The far end of a slide's lead screw needs a support that also closes the beam. Everything is measured from the beam's end face and the screw's axis.
- Beam: 27 mm bore, 14 mm window open to the top at 19 mm, four M3 threads, 8 mm deep, on 21 x 27 mm (across x up).
- Bearing: 5 x 16 x 5 mm, inner ring 8.5 mm outside, its open face 11 mm inside the beam. It carries the screw sideways only; the screw slides in it as it warms.
- Screw: its 5 mm tail ends 1 mm inside the beam.
- Rail: it runs past the beam's end by 2.5 mm, its base 18.5 mm to one side of the axis.
- Stop: the carriage's nut carrier, 12.4 mm wide and starting 10.5 mm above the axis, hits this piece 11 mm inside the beam, with up to 540 N.

300 a year.

The stop and the bearing both sit 11 mm inside the beam, so a tongue of that length does both jobs. It fills bore and window with 0.6 mm of play and offers the carrier a solid face. I mill it from 6061-T6, with tongue and seat in one setting so that the bearing sits square.

The bearing's outer ring is pressed into a 15.985 mm seat, 5 mm deep. Behind it a 13 mm relief clears the inner ring and leaves 1.5 mm between the screw's tail and the floor.

The flange is 36 mm square, so it passes the overhanging rail with 0.5 mm to spare. At 3.5 mm thick it takes countersunk M3 x 10 screws flush, with 6.5 mm in the beam. The carrier hits about as high up as the upper two screws, so a stall pulls each of those by some 540 / 2 = 270 N, which is little for an M3. A slot in the tongue's top stops 2 mm short of the stop face.

CAD program (build123d, mm):

```python
"""End cap. z = 0 lies on the beam's far end; the tongue points to +z."""

from build123d import *

CLEARANCE = {3: 3.4, 4: 4.5, 16: 16.2}
LEAD_IN = 0.4  # chamfer on the tongue's end and the bearing seat's mouth
BEARING_PRESS = 0.015
CAP_SCREW = (3, 10)
WINDOW = 14  # the opening along the beam's top
BORE = 27
THROAT_RADIUS = 5  # between bore and window
CAP_THREAD = CAP_SCREW[0]
CAP_PORT_PITCH = (21, 27)
FLANGE_SIZE, FLANGE_CORNER = 36, 1.5
CAP_FLANGE, CAP_TONGUE = 3.5, 11
TONGUE_PLAY = 0.6  # covers the extrusion's tolerance
TOP_SLOT_WIDTH = 4
CAP_SLOT_WALL = 2
TOP_SLOT_DEPTH = 5
CAP_RELIEF, CAP_RELIEF_DEPTH = 13, 11.5  # clears the far bearing's inner ring and the screw's end
COUNTERSINK = 2.24 * CAP_THREAD  # ISO 10642 head
FAR_BEARING = (5, 16, 5, 8.5)  # 625
CORNERS = [(1, 1), (-1, 1), (-1, -1), (1, -1)]
CAP_PORTS = [(i * CAP_PORT_PITCH[0] / 2, j * CAP_PORT_PITCH[1] / 2) for i, j in CORNERS]
CAP_SEAT = FAR_BEARING[1] - BEARING_PRESS


def rims(part, d, z):
    """The circular edges of that diameter about the z axis, at height z."""
    return [e for e in part.edges().filter_by(GeomType.CIRCLE) if abs(2 * e.radius - d) < 1e-3 and (e.arc_center - Vector(0, 0, z)).length < 1e-3]


def keyhole(play, top):
    """The beam's bore and window, less the play: the tongue's section."""
    with BuildSketch() as section:
        Circle((BORE - play) / 2)
        Rectangle(WINDOW - play, top, align=(Align.CENTER, Align.MIN))
        fillet(section.vertices().filter_by(lambda v: 0 < v.Y < top - 1), THROAT_RADIUS)
    return section.sketch


def flange_outline():
    with BuildSketch() as outline:
        RectangleRounded(FLANGE_SIZE, FLANGE_SIZE, FLANGE_CORNER)
    return outline.sketch


def top_slot(z0, z1):
    """The round-ended slot in a tongue's top, between those ends."""
    with BuildPart() as slot:
        with BuildSketch(Plane.XZ.offset(-FLANGE_SIZE / 2)), Locations((0, (z0 + z1) / 2)):
            SlotOverall(z1 - z0, TOP_SLOT_WIDTH, rotation=90)
        extrude(amount=TOP_SLOT_DEPTH)
    return slot.part


with BuildPart() as cap:
    extrude(keyhole(TONGUE_PLAY, FLANGE_SIZE / 2), amount=CAP_TONGUE, dir=(0, 0, 1))
    chamfer(cap.faces().sort_by(Axis.Z)[-1].edges(), LEAD_IN)
    extrude(flange_outline(), amount=-CAP_FLANGE)
    with Locations((0, 0, CAP_TONGUE)):
        CounterBoreHole(CAP_RELIEF / 2, CAP_SEAT / 2, FAR_BEARING[2], CAP_RELIEF_DEPTH)
    chamfer(rims(cap, CAP_SEAT, CAP_TONGUE), LEAD_IN)
    with Locations(Plane.YX.offset(CAP_FLANGE)), Locations(*[(y, x) for x, y in CAP_PORTS]):
        CounterSinkHole(CLEARANCE[CAP_THREAD] / 2, COUNTERSINK / 2, CAP_FLANGE, 90)
    add(top_slot(-CAP_FLANGE - TOP_SLOT_WIDTH, CAP_TONGUE - CAP_SLOT_WALL), mode=Mode.SUBTRACT)

result = cap.part
```
